A spring-thrown shaft has to swing a row of contact rotors open and shut. Your part sits on the end of that shaft and takes the rotors along. Two per switch, 1,000 a year.

x runs along the common axis. The shaft's pinion ends at x = 39; from there a 10.03 mm square, to be pressed into your part, reaches to 46.5; its last millimetre is turned to a lead-in. The plastic case offers a bearing of 44.2 mm bore from 38.5 to 42.5.

The first rotor has two opposite polyamide lugs, each 35° wide, between radii of 17 and 21.9 mm, with a collar of 35.7 mm outside diameter joining them. They begin at x = 43.1; the rotor's face is at 50.5. The shaft turns 180°, the rotor only 70°. With the contacts closed, the lugs are centred on a normal to the square's flats, and your part touches them on the side to which they open: counter-clockwise, seen from the rotor.

If a contact welds, motor and springs can force 54 N m through. Inside the collar, steel must end by x = 47, because live copper lies behind the rotor's wall.

The shaft turns 180° and the rotor 70°, so the coupling needs 110° of free travel. Two lugs and two dogs share the circle: in each half 180° − 35° for the lug − 35° for the dog leaves 110°. The dogs are therefore 35° wide, and they are centred 35° from the flat's normal, so that they touch the lugs when closed. The springs pass dead centre at 90°, so they are 20° past it when they pick up the rotors.

Dogs, journal and hub make an awkward shape to mill, so the part is investment cast in steel; the square is broached to 10 mm, for a press fit of 0.03 mm on the shaft, and the journal ground.

The dogs lie between 36 and 44 mm diameter and are 7.4 mm long. At 54 N m each carries 54 / (2 × 0.020) = 1.35 kN. On 3.9 × 6.8 mm of polyamide lug that is about 51 MPa, so I use all the depth there is. Their 0.6 mm root radius fits the gap in front of the lugs.

The 44 mm journal is only 3.5 mm thick. A 24 mm hub adds 4 mm, so the bore is 7.5 mm long and grips the square over 6.5 mm, up to its lead-in.

The model, in build123d:

```python
"""Rotor driver. Outer journal of the spring-thrown shaft; its dogs reach the rotor's lugs only 20 degrees past dead centre, when the springs throw it."""

from math import cos, radians, sin
from build123d import *

ROOT_R = 0.8  # corners of the broached square
MECH_W = 85
JOURNAL_D = 44
DOG_D = 36
DOG_L = 7.4
DOG_ROOT = 0.6
ROTOR_TURN = 70  # degrees, from closed to open
DOG_ANGLE = ROTOR_TURN / 2
HUB_D = 24
LEVER_SQ = 10
PINION_XS = (26.2, 39)
DRIVER_END = 46.5
CUT = Mode.SUBTRACT
PLANES = {"x": Plane.YZ, "y": Plane.XZ, "z": Plane.XY}  # sketch axes: (y, z), (x, z), (x, y)
CENTRE = [(0, 0)]


def polar(radius, angle):
    return (radius * cos(radians(angle)), radius * sin(radians(angle)))


def discs(d, at=CENTRE, bore=0):
    with BuildSketch() as sketch:
        with Locations(*at):
            Circle(d / 2)
            if bore:
                Circle(bore / 2, mode=CUT)
    return sketch.sketch


def rects(w, h, at=CENTRE, r=0):
    with BuildSketch() as sketch:
        with Locations(*at):
            RectangleRounded(w, h, r) if r else Rectangle(w, h)
    return sketch.sketch


def dogs(middle, angle, bore=DOG_D, d=JOURNAL_D):
    """Two opposite ring sectors of the rotor coupling."""
    with BuildSketch() as sketch:
        for start in (middle - angle / 2, middle - angle / 2 + 180):
            Polygon((0, 0), *[polar(d, start + angle * k / 2) for k in range(3)], align=None)
        Circle(d / 2, mode=Mode.INTERSECT)
        Circle(bore / 2, mode=CUT)
    return sketch.sketch


def pad(axis, span, sketch, draft=0, mode=Mode.ADD):
    """Extrudes a sketch along an axis over span into the open part; with draft it narrows toward the span's end (widens, if negative)."""
    plane = PLANES[axis]
    start, end = (-s if axis == "y" else s for s in span)
    if draft:
        prisms = [Solid.extrude(face, (0, 0, abs(end - start))) for face in sketch.faces()]
        solids = [prism.draft(prism.faces().sort_by(Axis.Z)[1:-1], Plane.XY, draft) for prism in prisms]
        add([plane.offset(start).location * (s if end > start else s.mirror(Plane.XY)) for s in solids], mode=mode)
    else:
        extrude(plane.offset(min(start, end)).location * sketch, abs(end - start), dir=plane.z_dir, clean=mode != CUT, mode=mode)


def cut(axis, span, sketch, draft=0):
    pad(axis, span, sketch, draft, CUT)


def blend(axis, span, r=ROOT_R):
    """Rounds the roots of all walls of the open part that rise from the start of span toward its end."""
    height = lambda p: (tuple(p)["xyz".index(axis)] - span[0]) / (span[1] - span[0])
    floors = [face for face in faces() if all(abs(height(corner)) < 1e-4 for corner in face.vertices())]
    walls = {edge for face in faces() if height(face.center()) > 1e-3 for edge in face.edges()}
    fillet([edge for floor in floors for edge in floor.edges() if edge in walls], r)


x = MECH_W / 2
with BuildPart() as part:
    pad("x", (PINION_XS[1], x), discs(JOURNAL_D))
    pad("x", (x, DRIVER_END), discs(HUB_D))
    pad("x", (x, x + DOG_L), dogs(DOG_ANGLE, DOG_ANGLE))
    blend("x", (x, x + DOG_L), DOG_ROOT)
    cut("x", (PINION_XS[1], DRIVER_END), rects(LEVER_SQ, LEVER_SQ, r=ROOT_R))

result = part.part
```
